A rolled steel screw, Tr12 x 2, raises the head of our rotary evaporator. Design the nut that runs on it and carries the sliding carriage.

Datum: screw axis and the carriage's flat underside.

- Carriage: 18 mm bore straight up through it, and M4 threads, 10 mm deep, 13 mm to the left and right.
- Ball bushes end flush with the underside, 18 mm ahead of and behind the axis at the nearest; they must stay uncovered.
- At the bottom of the stroke a fixed wall stands 18.5 mm to the right.
- Screw thread: reaches 13 mm below the underside when the carriage is down, and 27 mm above it when the carriage is up.

The nut lifts up to 200 N at 200 rpm, 120 mm in 18 s, many times a day. Standing still it may see 300 N. It must not let the load run down by itself. Yearly need: 300.

Phosphor bronze runs well on a steel screw, and at 300 a year the nut is simply turned from bar. The thread's 3.3 degrees of lead keep it locked under load.

The flange lies under the carriage, so the weight presses onto it and not on the two M4 screws, which keep the nut from turning. It is 35 mm across: the 7 mm screw heads at 13 mm need a radius of 16.5, and the bushes begin at 18. It is 5 mm thick.

The thread runs through flange and body, 25 mm or 12.5 turns. From 5 mm below the seat to 20 above, it stays on the screw's thread over the whole stroke. The flanks carry 200 N / (π x 11 x 1 x 12.5) = 0.46 MPa when moving, so wear should be slow.

The body is 17.7 mm in the 18 mm bore and the screw holes are 4.5 mm. That play lets the nut centre itself on the screw before it is tightened; a tight fit would force the screw sideways.

The model, in OpenSCAD:

```openscad
// Lift nut.

$fn = 96;
eps = 0.01;

LEAD_D = 12;
LIFT_NUT_D = 18;
LIFT_NUT_SCREW = 13;
LIFT_NUT = [
    [17.5, -5],
    [17.5, 0],
    [LIFT_NUT_D / 2 - 0.15, 0],
    [LIFT_NUT_D / 2 - 0.15, 19.5],
    [LIFT_NUT_D / 2 - 0.65, 20]
];

module bored(points, d) {
    rotate_extrude()
        polygon(concat(
            [[d / 2, points[0][1]]],
            points,
            [[d / 2, points[len(points) - 1][1]]]
        ));
}

difference() {
    bored(LIFT_NUT, LEAD_D);
    for (x = [-LIFT_NUT_SCREW, LIFT_NUT_SCREW])
        translate([x, 0, LIFT_NUT[0][1] - eps])
            cylinder(r = 2.25, h = LIFT_NUT[1][1] - LIFT_NUT[0][1] + 2 * eps);
}
```
